This part closes the upper end of an electric cylinder in a motion simulator, guides its 30 mm rod and keeps dirt out; each machine has six cylinders, which makes 180 a year for indoor use. With the barrel's end face and the rod's axis as datum, the barrel is 50 mm square with 6.5 mm corners and a 40 mm bore, and has M5 threads 16 mm deep at 18.5 mm either way from the axis; the part must hold a 30 x 34 x 20 lined bush and a 30 x 38 x 6 wiper, and back up a ring buffer of 38 mm outside and 32 inside, which the piston can push with 4.3 kN. One in six also carries a cable plate on a flat side, held by two M4 screws, 9 mm either side of the middle and 6 above the barrel.

Bush and barrel have to share one axis, so I mill the seats and the locating spigot from one block of 6061-T6 and anodise it. The spigot is 39.8 mm across and reaches 8 mm into the bore. It brings the cap to within about 0.1 mm of the barrel's axis, gives the buffer a flat to push on and lets the 20 mm bush start inside the barrel, so the cap stands only 18 mm high. The rod does the rest: the four screws are tightened with the cylinder upright and the rod run out, so that the bush first settles on it. Around the 34 mm bush seat the spigot still has 2.9 mm of wall.

The wiper sits in a 38 mm recess, 6 mm deep, at the outer end. Four M5 screws take the 4.3 kN: 4,300 / (4 x 14.2) = 76 N/mm². Their heads are sunk 6 mm, below the surface. That leaves 12 mm under them, and a 25 mm screw gets 13 mm of thread in the barrel.

Every cap gets the M4 threads, so one program serves. They are blind, 6 mm deep, and stop short of the bush seat.

The model, in CadQuery:

```python
"""Nose cap."""

import cadquery as cq

PITCH = {2.5: 0.45, 3: 0.5, 4: 0.7, 5: 0.8, 6: 1, 8: 1.25, 10: 1.5, 12: 1.75}
CLEAR = {3: 3.4, 4: 4.5, 5: 5.5, 6: 6.6, 8: 9, 10: 11}
LEAD_IN = 0.5

BARREL_W = 50
BARREL_BORE = 40
BARREL_CORNER = 6.5
PORT = 18.5
SPIGOT_D = BARREL_BORE - 0.2
NOSE_H = 18
NOSE_SPIGOT = 8
BUSH_D = 34
WIPER_D = 38
WIPER_H = 6
NOSE_ANCHOR_Z = 6
ANCHOR_SCREW_Y = 9

COUNTERBORE_D = 9.5
NOSE_SINK = 6
ANCHOR_TAP = 4
ANCHOR_TAP_DEPTH = 6

# a round spigot with a lead-in at its free end
spigot = (
    cq.Workplane("XY")
    .circle(SPIGOT_D / 2)
    .extrude(-NOSE_SPIGOT)
    .faces("<Z")
    .chamfer(LEAD_IN)
)

part = (
    cq.Workplane("XY")
    .box(BARREL_W, BARREL_W, NOSE_H, centered=(True, True, False))
    .edges("|Z")
    .fillet(BARREL_CORNER)
    .union(spigot)
)

# a bore through, with a lead-in at its first end
part = (
    part.faces(">Z")
    .workplane(origin=(0, 0, NOSE_H))
    .cboreHole(BUSH_D, WIPER_D, WIPER_H)
    .faces(">Z")
    .edges("%CIRCLE")
    .edges(cq.selectors.RadiusNthSelector(-1))
    .chamfer(LEAD_IN)
)

part = (
    part.faces(">Z")
    .workplane(origin=(0, 0, NOSE_H))
    .rect(2 * PORT, 2 * PORT, forConstruction=True)
    .vertices()
    .cboreHole(CLEAR[5], COUNTERBORE_D, NOSE_SINK)
)

# for the cable plate that one cylinder in six carries
# a blind thread has its core hole three pitches deeper
part = (
    part.faces(">X")
    .workplane(origin=(BARREL_W / 2, 0, NOSE_ANCHOR_Z))
    .pushPoints([(ANCHOR_SCREW_Y, 0), (-ANCHOR_SCREW_Y, 0)])
    .cboreHole(
        ANCHOR_TAP - PITCH[ANCHOR_TAP],
        ANCHOR_TAP,
        ANCHOR_TAP_DEPTH,
        depth=ANCHOR_TAP_DEPTH + 3 * PITCH[ANCHOR_TAP],
    )
)

result = part
```
